A 55 g angle sensor has to be turned to the right angle behind a servo motor's rear bearing and then locked there. Its rim is 36.83 mm across and its body, which continues rearward through this part, 33 mm. The rim stands 0.1 mm proud of three posts, each 5.2 mm across with an M2.5 thread, at radius 21 mm and at 5°, 175° and 270° about the shaft. Threaded spacers screw down through the part into these posts. At 45° on the same radius a fourth post carries a 4.8 mm earth terminal, which must seat on bare metal. The cover's inside is 48.9 mm across. The place is dry, at up to 105 °C, and 20,000 are needed a year.

A flat ring does the job, because the sensor's rim stands above the posts: tightening the spacers bends the ring by up to 0.1 mm and presses it on the rim. Until then the sensor turns freely to any angle. It is stamped from 1 mm galvanised DX51D, which needs no later plating, and tumbled to remove burrs.

The 33.4 mm hole clears the body by 0.2 mm all round and leaves 1.7 mm of ring over the rim. Three ears of 2.6 mm radius carry 2.7 mm holes and reach 23.6 mm from the axis, inside the cover. A scallop of 2.8 mm radius at 45° keeps 0.4 mm from the earth terminal, so that screw clamps only its own joint; 1.5 mm of ring remains there. Fillets of 1.5 mm join the ears and the scallop to the ring.

The model, in FreeCAD:

```python
"""Resolver clamp."""

import math

import FreeCAD as App
import Part
from FreeCAD import Vector


def polar(radius, angle):
    return Vector(radius * math.cos(math.radians(angle)), radius * math.sin(math.radians(angle)), 0)


CLEARANCE = {2: 2.2, 2.5: 2.7, 3: 3.4, 4: 4.5}
RESOLVER = 36.83
POST = 5.2
POST_RADIUS = 21
POST_ANGLES = (5, 175, 270)
EARTH_ANGLE = 45
CLAMP_SHEET = 1
CLAMP_HOLE = 33.4
POSTS = [polar(POST_RADIUS, angle) for angle in POST_ANGLES]


def clamp_outline():
    """Three ears, and a scallop that leaves the earth screw to itself."""
    radius = RESOLVER / 2 + 0.7
    fillet = 1.5
    # angle, radius, and 1 for an ear or -1 for the scallop
    features = [(angle, POST / 2, 1) for angle in POST_ANGLES]
    features.append((EARTH_ANGLE, POST / 2 + 0.2, -1))
    features.sort()

    # each fillet centre lies at reach from the origin and r + fillet from the post
    spans = []
    for angle, r, side in features:
        reach = radius + side * fillet
        half = math.degrees(math.acos(
            (reach**2 + POST_RADIUS**2 - (r + fillet)**2) / (2 * reach * POST_RADIUS)))
        spans.append((angle - half, angle + half))

    edges = []
    for i, (angle, r, side) in enumerate(features):
        post = polar(POST_RADIUS, angle)
        corners = []
        for a in spans[i]:
            centre = polar(radius + side * fillet, a)
            on_rim = polar(radius, a)
            on_post = post + (centre - post) * (r / (r + fillet))
            inward = (on_rim - centre) + (on_post - centre)
            middle = centre + inward * (fillet / inward.Length)
            corners.append((on_rim, middle, on_post))
        (rim1, middle1, post1), (rim2, middle2, post2) = corners
        edges.append(Part.Arc(rim1, middle1, post1).toShape())
        edges.append(Part.Arc(post1, polar(POST_RADIUS + side * r, angle), post2).toShape())
        edges.append(Part.Arc(post2, middle2, rim2).toShape())

        # the rim up to the next ear or scallop
        start = spans[i][1]
        end = spans[(i + 1) % len(spans)][0]
        if end < start:
            end += 360
        edges.append(Part.Arc(rim2, polar(radius, (start + end) / 2), polar(radius, end)).toShape())

    return Part.Face(Part.Wire(edges))


part = clamp_outline().extrude(Vector(0, 0, CLAMP_SHEET))
holes = [Part.makeCylinder(CLAMP_HOLE / 2, CLAMP_SHEET + 2, Vector(0, 0, -1))]
for post in POSTS:
    holes.append(Part.makeCylinder(CLEARANCE[2.5] / 2, CLAMP_SHEET + 2, post - Vector(0, 0, 1)))

result = part.cut(holes)
Part.show(result)
```
